Background: a short belt conveyor carries seed trays in steps. This part is the cylindrical body of its drums, driven and idle alike.

- A belt 360 mm wide and 2 mm thick wraps half round it and must centre itself.
- The belt leaves level onto a deck whose surface is 38 mm above the drum's axis.
- A steel hub sits in each end, flush with it: 68.06 mm in diameter and 25 mm long, with a 25 mm shaft through the driven ones.
- Hub and seat are each held to ±0.015 mm.
- The peak torque between hub and drum is 7 N m, reversing in sign as the belt starts and stops.
- Fixed covers stand 372 mm apart, one beyond each end.
- Damp air and wet substrate.
- 240 a year.

The deck fixes the outside at 76 mm. I take precision steel tube with a 5 mm wall, turn it to 362 mm long and zinc-plate it. That is 2 mm more than the belt and leaves 5 mm to each cover.

Over the last 50 mm at each end the radius falls by 0.5 mm. The belt climbs toward the larger middle, which centres it.

Each end is bored to 68 mm for 25 mm, so the hub is a press fit with 0.06 mm of interference. This gives about 18 MPa between the faces and, at a friction of 0.12, some 370 N m. At the loose limit, 0.03 mm, half of that remains, far above 7 N m, so no key or weld is needed. At the tight limit of 0.09 mm the tube's hoop stress reaches about 250 MPa, just above the yield point of S235. The seat may then yield a little, which I accept.

The part in build123d (millimetres):

```python
"""Drum tube."""

from build123d import *

DRUM_D = 76
DRUM_WALL = 5
DRUM_LENGTH = 362
DRUM_TAPER, DRUM_TAPER_LENGTH = 0.5, 50  # the crown that centres the belt
HUB_D = 68
HUB_LENGTH = 25
HUB_X = DRUM_LENGTH / 2 - HUB_LENGTH


def bored(start, steps, edge=0.5):
    """A stepped bore as (radius, z), with a lead-in at both mouths."""
    points, z = [], start
    for d, end in steps:
        points += [(d / 2, z), (d / 2, end)]
        z = end
    first, last = points[0][0], points[-1][0]
    return [(first + edge, start), (first, start + edge), *points[1:-1], (last, z - edge), (last + edge, z)]


def half_section(outside, inside=None):
    """What is revolved about z to give a round piece."""
    inside = inside or [(0, outside[0][1]), (0, outside[-1][1])]
    with BuildSketch(Plane.XZ) as section:
        Polygon(*outside, *reversed(inside), align=None)
    return section.sketch


DRUM_TUBE_OUTSIDE = [(DRUM_D / 2 - DRUM_TAPER, -DRUM_LENGTH / 2), (DRUM_D / 2, DRUM_TAPER_LENGTH - DRUM_LENGTH / 2), (DRUM_D / 2, DRUM_LENGTH / 2 - DRUM_TAPER_LENGTH), (DRUM_D / 2 - DRUM_TAPER, DRUM_LENGTH / 2)]
DRUM_TUBE_INSIDE = bored(-DRUM_LENGTH / 2, [(HUB_D, -HUB_X), (DRUM_D - 2 * DRUM_WALL, HUB_X), (HUB_D, DRUM_LENGTH / 2)])

with BuildPart() as tube:
    revolve(half_section(DRUM_TUBE_OUTSIDE, DRUM_TUBE_INSIDE), Axis.Z)

result = tube.part
```
